Two cable bundles, 10 and 6 mm thick, run up the middle of a robot's waist joint and twist there. This tube keeps them away from the gearing and gives the grease seal something to run on.

Datum is the top face of the turret, the part that turns; depths go down from it. The turret has a 38 mm bore, 13.8 mm deep, which holds the tube, and the tube goes in from above. From 39 to 91 mm a reducer sleeve with a 37 mm bore spins round it at up to 1,080 rpm. A shaft seal of 35 mm bore sits in the fixed housing from 102.5 to 109.5 mm. Below that is open space.

The tube turns in the seal at 33 rpm at most, back and forth. 600 a year.

The seal sets the outside at 35 mm, which leaves 1 mm all round inside the spinning sleeve. A 3 mm wall keeps the tube stiff enough to hold that gap and leaves a 29 mm bore, in which the two bundles can twist.

At the top it grows to 38.05 mm, a press fit 0.05 mm tight, with a short cone before it to start it in the bore. A flange 44 mm in diameter and 2 mm thick stops it on the turret's face. The lower end lies at 114 mm, 4.5 mm past the seal, and is tapered over its last 4 mm, down to 32 mm, to open the lip. A taper that only came down to 33.4 mm would end at about the width of the free lip, so the rim could catch and cut it; a seal for a 35 mm shaft needs 32 mm. The flare inside it stops at 30 mm, which leaves a rim 1 mm wide, and both edges of the rim are rounded to 0.5 mm.

Both mouths of the bore are flared, the upper one to 35 mm, because the bundles rub there as they twist.

The lip slides at only 0.06 m/s, so C45 serves as its track without hardening. After turning, the track is polished to Ra 0.2 to 0.8 µm, as the tool's spiral would wear the lip and carry grease past it. Thick-walled tube saves boring out a bar. It is blackened against rust.

CAD program (FreeCAD, mm):

```python
"""Cable tube. It stands upright along z, with the turret's top face at z = 244."""

import FreeCAD as App
import Part
from FreeCAD import Vector

TURRET_Z = (212, 244)
WAIST_GEAR_LENGTH = 64
SEAL = (35, 52, 7)
DECK = (134, 150)
WAIST_Z = 165  # input face of the waist reducer
TURRET_FACE = WAIST_Z + WAIST_GEAR_LENGTH


def turned(profile):
    """A profile of (radius, place along the axis) revolved."""
    points = [Vector(r, 0, z) for r, z in profile]
    face = Part.Face(Part.makePolygon(points + points[:1]))
    return face.revolve(Vector(0, 0, 0), Vector(0, 0, 1), 360)


CABLE_TUBE_SEAT = 38
# From the lower end: a rounded rim, then the taper that opens the seal's lip
CABLE_TUBE = [(15, DECK[0] - 4), (SEAL[0] / 2 - 1.5, DECK[0] - 4), (SEAL[0] / 2, DECK[0]), (SEAL[0] / 2, TURRET_FACE), (CABLE_TUBE_SEAT / 2 + 0.025, TURRET_FACE + 3),
              (CABLE_TUBE_SEAT / 2 + 0.025, TURRET_Z[1]), (22, TURRET_Z[1]), (22, TURRET_Z[1] + 2), (17.5, TURRET_Z[1] + 2), (14.5, TURRET_Z[1] - 4), (14.5, DECK[0] - 1)]

tube = turned(CABLE_TUBE)  # keeps the harness from the gears, and carries the seal's track
rim = [e for e in tube.Edges if e.CenterOfMass.z < DECK[0] - 4 + 0.01]
tube = tube.makeFillet(0.5, rim)

result = tube
Part.show(result)
```
